This plate closes the round chamber of a steam steriliser and carries its gasket. Depths are from the face of the chamber's rim, which is 247 mm in bore and 280 mm outside.

The silicone gasket is a ring, 243 to 273 mm across at its back and 12.5 mm high, and must be folded by 2 mm against the rim. It is changed yearly, without tools or glue. The door holds the plate by a round stainless steel pad, 100 mm across and welded to it, whose face lies 19.5 mm inside the chamber, on the side away from the steam. Trays begin 29 mm inside. In front, felt lies 14.5 mm before the rim's face, and the plate turns past it when the door is set.

Steam at 138 °C presses with 0.24 N/mm² over 257 mm, which is 12.5 kN; the proof test triples it. Vacuum follows in the same cycle. The plate is wet with steam in every run. We need 1,500 a year.

Steam pushes on the whole face, but the door holds only the middle 100 mm. A flat sheet would bend like a shelf round the pad. I press the plate from 3 mm stainless 304 as a shallow cone that bulges into the chamber, so most of the load runs along the sheet. About 10.2 kN acts outside the crown's corner, 110 mm across: 10,200 N / (π × 110 × 3 mm × sin 20°) = 29 MPa. Eight pressed ribs, 3 mm high, stiffen the cone against the bending that remains.

The ribs start 10 mm outside the corner, so they don't help at the pad's edge, 5 mm inside it. There the sheet bends by 10,200 N / (π × 110 mm) × 5 mm = 148 N·mm on each mm, which is 6 × 148 / 3² = 98 MPa. With the pull that makes 127 MPa, under the 145 MPa or so that 304 bears at 138 °C. In the proof test it would be about 380 MPa, and cold 304 yields at about 210 MPa. The pull alone is then 87 MPa, so the plate holds, but it can keep a slight bend round the pad. The gasket's 2 mm must therefore be set again after the proof test.

The crown is flat over about 105 mm, so the pad seats fully. It reaches 22.5 mm into the chamber, 6.5 mm short of the trays.

The groove at the edge is 14 mm wide for a 15 mm gasket, which grips by itself and can be pulled out by hand. Its floor lies 10.5 mm before the rim, so the 12.5 mm gasket folds by 2 mm. Being 8 mm deep, it keeps its steel edge 2.5 mm off the rim. In front of it, 1 mm stays free to the felt.

CAD program (OpenSCAD, mm):

```openscad
// Door plate. z = 0 is the front of its groove, 13.5 mm before the rim's face;
// z runs into the chamber.

$fn = 96;

DISH_T = 3;
DISH_H = 36;
DISH_FLAT = 55;
GROOVE = [122, 136, 8];
RIBS = 8;

t = DISH_T;
inner = GROOVE[0];
outer = GROOVE[1];
deep = GROOVE[2];
top = [DISH_FLAT, DISH_H - t / 2];
shoulder = [inner - t / 2, t + deep - 0.5];
slope = atan2(top[1] - shoulder[1], shoulder[0] - top[0]);

// Middle line of the sheet, and the radius at each of its bends
middle = [
    [0, top[1]],
    top,
    shoulder,
    [shoulder[0], t / 2],
    [outer + t / 2, t / 2],
    [outer + t / 2, t + deep]
];
radius = [15, 1.5 * t, 1.5 * t, 1.5 * t];
bend_step = 15;  // degrees

function heading(a, b) = atan2(b[1] - a[1], b[0] - a[0]);
function normal(h) = [-sin(h), cos(h)];

// Arc that rounds corner p between a and b, shifted by d to the left
function bend(a, p, b, r, d) =
    let (
        h = heading(a, p),
        turn = heading(p, b) - h,
        s = sign(turn),
        n = ceil(abs(turn) / bend_step),
        centre = p - r * tan(abs(turn) / 2) * [cos(h), sin(h)] + s * r * normal(h)
    )
    [for (i = [0:n]) centre - (s * r - d) * normal(h + turn * i / n)];

// The whole middle line, shifted by d to the left
function side(d) =
    let (n = len(middle) - 1)
    [
        middle[0] + d * normal(heading(middle[0], middle[1])),
        for (i = [1:n - 1])
            each bend(middle[i - 1], middle[i], middle[i + 1], radius[i - 1], d),
        middle[n] + d * normal(heading(middle[n - 1], middle[n]))
    ];

module dish() {
    upper = side(t / 2);
    lower = side(-t / 2);
    rotate_extrude($fn = 120)
        polygon(concat(upper, [for (i = [len(lower) - 1:-1:0]) lower[i]]));
}

// The part of a lying capsule above z = low
module capsule(r, low, length = 30) {
    steps = 5;
    reach = acos(low / r);
    hull()
        for (x = [-length / 2, length / 2])
            translate([x, 0, 0])
                rotate_extrude($fn = 36)
                    polygon([
                        [0, low],
                        for (i = [steps:-1:0])
                            r * [sin(reach * i / steps), cos(reach * i / steps)]
                    ]);
}

// Frame on the sloping wall: x runs down the slope, z points out of it
module ridge() {
    translate([top[0], 0, top[1]])
        rotate([0, slope, 0])
            translate([34, 0, -9])
                children();
}

module ribs() {
    for (i = [0:RIBS - 1])
        rotate([0, 0, i * 360 / RIBS])
            ridge()
                children();
}

difference() {
    union() {
        dish();
        ribs() capsule(12 + t / 2, 8);
    }
    // Hollows, open through the underside of the wall
    ribs() capsule(12 - t / 2, 6);
}
```
